Each time the dust bin of a robot vacuum is pushed home, its air outlet must close against a fixed duct, and this seal bridges the gap. The outlet is 72 × 6 mm in a flat plastic face that ends 7.1 mm above the outlet's centre; the duct's end is 75.2 × 11 mm outside with 1.6 mm walls, centred 1 mm higher than the outlet. The gap is 2.8 mm, or about 3.3 mm when the bin rests back on its latch, the suction is 1,200 Pa, and the seal is squeezed at every emptying for three years; 100,000 a year.

The gap varies by half a millimetre and the bin's latch must not fight a stiff seal, so soft foam suits better than solid rubber. Cut from self-adhesive sheet, it needs only a simple die and sticks to the bin's face, where it can be reached and wiped.

The foam is 4 mm thick. At the 2.8 mm gap it is squeezed by 30 %, and at 3.3 mm there is still 0.7 mm of squeeze.

The opening matches the outlet, 72 × 6 mm, so no edge hangs in the air stream. The border is about 4 mm wide, which makes the piece 80.1 × 14.1 mm. That just fits below the top of the face. It also covers the duct's walls, although these sit 1 mm high: 0.5 mm remains above the duct and about 2.4 mm at each side for misalignment.

The model, in build123d:

```python
"""Duct seal."""

from build123d import *

DUCT_X = 36
OUTLET_Z = (57.5, 63.5)
SEAL_T = 4
SEAL_W = 4


def rect(x0, x1, y0, y1, radius=0):
    with BuildSketch() as outline:
        with Locations(((x0 + x1) / 2, (y0 + y1) / 2)):
            Rectangle(abs(x1 - x0), abs(y1 - y0))
        if radius:
            fillet(outline.vertices(), radius)
    return outline.sketch


def centred(width, height, radius=0):
    return rect(-width / 2, width / 2, -height / 2, height / 2, radius)


def flat_piece(outline, thickness):
    with BuildPart() as piece:
        extrude(outline, amount=thickness, dir=(0, 0, 1))
    return piece.part


OUTLET_SIZE = (2 * DUCT_X, OUTLET_Z[1] - OUTLET_Z[0])

width, height = OUTLET_SIZE

result = flat_piece(centred(width + 2 * SEAL_W + 0.1, height + 2 * SEAL_W + 0.1, 2) - centred(width, height, 1.5), SEAL_T)
```
